On the latch of a robot tool changer, a coil spring must not press directly on a brittle ring magnet. We need a separator between them, 1,000 a year. Everything sits on a 4.96 mm steel shoulder. The magnet is 9 mm outside and 5.1 mm inside, and the spring is 7.4 mm outside and 6.2 mm inside, pressing with up to 9.5 N. A sliding block surrounds them with a 9.5 mm bore that steps down to 8 mm. That step hits the separator whenever the latch is pulled fully out, with perhaps 100 N. A magnetic switch nearby reads the magnet, so its field must not be diverted. Up to 1.5 mm of length is free.

A steel washer would draw the magnet's field away from the switch, so I choose brass, which is non-magnetic and tough enough to be struck by the block.

The outside is 9 mm, the same as the magnet. It runs free in the 9.5 mm bore and still overlaps the 8 mm step by 0.5 mm all round. That ring of contact is π/4 × (81 − 64) = 13 mm², so a 100 N pull presses with under 8 MPa, and the magnet behind is loaded over its whole face. The 5.1 mm bore slips over the shoulder and is too small for the spring to pass.

A thickness of 1 mm is stiff enough with the magnet backing it, and it leaves the spring more length. It is a plain ring, turned and parted from bar.

CAD program (FreeCAD, mm):

```python
"""Spacer."""

import FreeCAD as App
import Part
from FreeCAD import Vector

RING_D = 9
RING_BORE = 5.1
SPACER_T = 1
outer = RING_D
bore = RING_BORE
height = SPACER_T

ring = Part.makeCylinder(outer / 2, height).cut(Part.makeCylinder(bore / 2, height))

result = ring
Part.show(result)
```
